- Job: join the plus end of one AA cell to the minus end of the next, in a toy's battery bay.
- Datum: axis of the first cell, on the bay's end wall. The second axis is 15 mm to the side.
- The minus cell is pressed by a coil spring, 5.6 mm outside and 4.6 inside, soldered to this part. It pushes with about 5 N.
- The plus cell must touch the part directly.
- Guides leave 25.6 mm of width at their narrowest, from 5.3 mm outside the first axis, and a slot 0.48 mm thick at the roof, which widens to 0.7 mm at its lower end.
- The bay's roof is 7.5 mm above the axes and 1.4 mm thick. It has a slot 4 × 0.6 mm over the first axis. The door is 7.7 mm below the axes.
- Current: 0.4 A in play, 0.8 A with the motor stalled.
- It must stay in when cells are changed.
- 200,000 a year.

At 200,000 a year a stamped strip part is the natural choice: one tool cuts the outline and forms the contact points. DC01 steel, 0.38 mm thick, slides into the guides' slot with 0.1 mm to spare at its narrowest, and nickel plating keeps the contact faces from rusting.

The plate is 25.4 × 14.6 mm. Two buttons stand 0.8 mm proud at 15 mm pitch. One touches the plus cell. The other is 4.6 mm across at its foot, which is the spring's inside diameter, so it centres the spring for soldering. With two like buttons, either end can take the spring, and one part serves both ends of the bay.

A tag 3.2 mm wide passes through the roof and is folded 70 degrees over it. That holds the contact in without a screw.

CAD program (CadQuery, mm):

```python
"""Link contact, its tag folded as fitted. Its back lies on the end wall at z = 0; the first button, at the origin, sits 0.15 mm above the first cell's axis."""

import math
import cadquery as cq

THIN = 1.4  # the bay's roof
CELL_PITCH = 15.0
CONTACT_T, CONTACT_W, CONTACT_H, BUTTON_H, BUTTON_TOP_D = 0.38, 10.4, 14.6, 0.8, 3.0
TAG_W = 3.2
TAG_H = 5.6
TAG_FOLD, TAG_FOLD_R = 70, 0.4


def past(y):
    """Everything above y."""
    return cq.Workplane("XY", origin=(0, y, 0)).box(150, 150, 150, centered=(True, False, True))


def contact_outline(buttons):
    """Corners of a contact in the flat, with its first button at the origin; +y is up."""
    x0, x1 = -CONTACT_W / 2, (buttons - 1) * CELL_PITCH + CONTACT_W / 2
    y0, y1 = -CONTACT_H / 2, CONTACT_H / 2
    lug = [(TAG_W / 2, y1, 0.3), (TAG_W / 2, y1 + TAG_H, 1.0), (-TAG_W / 2, y1 + TAG_H, 1.0), (-TAG_W / 2, y1, 0.3)]
    return [(x0, y0, 0.5), (x1, y0, 0.5), (x1, y1, 1.0), *lug, (x0, y1, 1.0)]


TAG_HOLE = (0, CONTACT_H / 2 + TAG_H - 1.6, 1.2)
FOLD_Y = CONTACT_H / 2 + THIN + 0.1
FOLD_Z = CONTACT_T + TAG_FOLD_R
FOLD_L = math.radians(TAG_FOLD) * (TAG_FOLD_R + CONTACT_T / 2)
buttons = 2

corners = contact_outline(buttons)
r = BUTTON_TOP_D / 2

plate = cq.Workplane("XY").polyline([c[:2] for c in corners]).close().extrude(CONTACT_T)
for x, y, radius in corners:
    plate = plate.edges("|Z").edges(cq.selectors.NearestToPointSelector((x, y, CONTACT_T / 2))).fillet(radius)
plate = plate.cut(cq.Workplane("XY").moveTo(*TAG_HOLE[:2]).circle(TAG_HOLE[2] / 2).extrude(CONTACT_T))

button = (
    cq.Workplane("XZ")
    .polyline([(0, 0), (r + BUTTON_H, 0), (r, BUTTON_H), (0, BUTTON_H)])
    .close()
    .revolve(360, (0, 0), (0, 1))
)
for k in range(buttons):
    plate = plate.union(button.translate((k * CELL_PITCH, 0, CONTACT_T)))
    plate = plate.cut(button.translate((k * CELL_PITCH, 0, 0)))

# where the flat tag comes to lie
tip = (
    plate.intersect(past(FOLD_Y + FOLD_L))
    .translate((0, -FOLD_L, 0))
    .rotate((0, FOLD_Y, FOLD_Z), (1, FOLD_Y, FOLD_Z), TAG_FOLD)
)
bend = (
    cq.Workplane("XZ", origin=(0, FOLD_Y, 0))
    .moveTo(0, CONTACT_T / 2)
    .rect(TAG_W, CONTACT_T)
    .revolve(TAG_FOLD, (0, FOLD_Z), (1, FOLD_Z))
)

result = plate.cut(past(FOLD_Y)).union(bend).union(tip)
```
